A stepper motor's rotor turns on this piece, which also drives the machine at one end and takes a handwheel at the other. All positions run rearward from the mounting face. Two bearings, 15 mm bore and 11 mm wide, lie at 5.5 to 16.5 mm and 81 to 92 mm, and go on from the ends; their spacing may not depend on the rotor. Toothed cores with a 20 mm bore and a 3 mm wide tab, whose tip is 8.5 mm off the axis, fill 19.5 to 78 mm with ring magnets between them, and no useful flux may leak through the middle. The drive end is 14 h6 to -38.6 mm with a 5 x 5 x 25 key flush with the tip; the rear end is 14 mm to 113 mm with a 5 mm keyway. It carries 7.07 N m, 220 N across at -20 mm and 60 N along. The air gap is 0.1 mm, and the yearly need is 20,000.

Magnets round the middle rule out ordinary steel, which would short their flux. Stainless 303 is non-magnetic and turns well from 22 mm bar.

That bar size becomes a 3 mm wide collar. The front bearing stops on one side of it and the first core on the other. The rear bearing stops on the end of the core seat, 64.5 mm away, so the rotor's length doesn't affect the spacing.

Diameters step down from a knurled 20.04 mm seat, 0.04 mm tight in the cores, to 15.005 mm journals and 13.99 mm ends, so each bearing slides on freely until its seat. A groove 3.04 mm wide takes the cores' tabs and is open to the rear.

The highest bending is at the 14.5 mm undercut by the front bearing's shoulder: 6.5 N m gives 22 MPa. It reverses with every turn, so fatigue decides, not yield. Tripled for the sharp corner it is 66 MPa, and 303 stands some 240 MPa polished and about 150 MPa as machined. Journals and ends are ground between centres, for the sake of the air gap.

The model, in build123d:

```python
"""Shaft."""

import math
from build123d import *

FRONT_LENGTH = 17.5
SHEET = 0.5
STATOR_SHEETS = 128  # the die gauges the strip and parts the pack at 64 +-0.25
STACK = STATOR_SHEETS * SHEET
REAR_LENGTH = 16.5
STACK_END = FRONT_LENGTH + STACK
BODY = STACK_END + REAR_LENGTH
PILOT_HIGH = 1.6
SPIGOT_HIGH = 1.5
TAB_W = 3
TAB_TIP = 8.5
ROTOR_CLEAR = 0.5  # to the front spigot; it leaves 2 to the rear one
ROTOR_START = FRONT_LENGTH + SPIGOT_HIGH + ROTOR_CLEAR
BEARING_W = 11
COLLAR_D, COLLAR_W, COLLAR_CHAMFER = 22, 3, 0.5  # on the shaft, between the front bearing and the first core
BEARING_SPAN = 64.5  # from shoulder to shoulder
FRONT_SHOULDER = ROTOR_START - COLLAR_W
FRONT_BEARING = FRONT_SHOULDER - BEARING_W
REAR_BEARING = FRONT_SHOULDER + BEARING_SPAN
END_D = 13.99
JOURNAL_D = 15.005  # on average it takes 7 um of a C3 bearing's 18 um of clearance, and 12 at 100 C
CORE_SEAT_D = 20.04  # knurled, 0.04 tight in the cores
SHOULDER_D = 19.2  # the 6202's abutment, where the core seat's lead-in begins
TAB_GROOVE_W, TAB_GROOVE_FLOOR = TAB_W + 0.04, TAB_TIP - 0.2  # holds a core within 0.15 degrees
FRONT_TIP = -PILOT_HIGH - 37
REAR_TIP = BODY + 15
JOURNAL_START = FRONT_BEARING
JOURNAL_END = REAR_BEARING + BEARING_W
TIP_CHAMFER = 0.7
RAMP = 1  # length of the lead-in to each journal; the core seat's is twice as long
UNDERCUT_W, UNDERCUT_D = 2, 14.5  # for the wheel, at each bearing's shoulder
KNURL_RELIEF_D = 19.5  # at the collar
CENTRE_D = 3  # centre holes
KEY_H = 5
KEY_LENGTH = 25
KEYWAY_W = 4.97  # P9: the key sits tight
KEYWAY_FLOOR = 4  # from the axis
REAR_KEYWAY = 14


def tan(degrees):
    return math.tan(math.radians(degrees))


end, journal, seat, undercut = END_D / 2, JOURNAL_D / 2, CORE_SEAT_D / 2, UNDERCUT_D / 2
collar, relief, centre = COLLAR_D / 2, KNURL_RELIEF_D / 2, CENTRE_D / 2 / tan(30)
with BuildPart() as shaft:
    with BuildSketch(Plane.XZ):
        Polygon(
            (0, FRONT_TIP + centre), (CENTRE_D / 2, FRONT_TIP), (end - TIP_CHAMFER, FRONT_TIP), (end, FRONT_TIP + TIP_CHAMFER),
            (end, JOURNAL_START - RAMP), (journal, JOURNAL_START), (journal, FRONT_SHOULDER - UNDERCUT_W),
            (undercut, FRONT_SHOULDER - UNDERCUT_W), (undercut, FRONT_SHOULDER),
            (collar - COLLAR_CHAMFER, FRONT_SHOULDER), (collar, FRONT_SHOULDER + COLLAR_CHAMFER), (collar, ROTOR_START),
            (relief, ROTOR_START), (relief, ROTOR_START + UNDERCUT_W), (seat, ROTOR_START + UNDERCUT_W),
            (seat, REAR_BEARING - 2 * RAMP), (SHOULDER_D / 2, REAR_BEARING),
            (undercut, REAR_BEARING), (undercut, REAR_BEARING + UNDERCUT_W), (journal, REAR_BEARING + UNDERCUT_W),
            (journal, JOURNAL_END), (end, JOURNAL_END + RAMP),
            (end, REAR_TIP - TIP_CHAMFER), (end - TIP_CHAMFER, REAR_TIP), (CENTRE_D / 2, REAR_TIP), (0, REAR_TIP - centre),
            align=None)
    revolve(axis=Axis.Z)
    with BuildSketch(Plane((0, TAB_GROOVE_FLOOR, 0), x_dir=(0, 0, 1), z_dir=(0, 1, 0))):  # for the cores' tabs, open to the rear
        SlotCenterPoint((REAR_BEARING, 0), (ROTOR_START, 0), TAB_GROOVE_W)
    extrude(amount=collar, mode=Mode.SUBTRACT)
    with BuildSketch(Plane((0, KEYWAY_FLOOR, 0), x_dir=(0, 0, 1), z_dir=(0, 1, 0))):  # both keyways run out at the tips
        with Locations((FRONT_TIP, 0)):
            SlotOverall(2 * KEY_LENGTH, KEYWAY_W)
        with Locations((REAR_TIP, 0)):
            SlotOverall(2 * REAR_KEYWAY, KEYWAY_W)
    extrude(amount=KEY_H, mode=Mode.SUBTRACT)

result = shaft.part
```
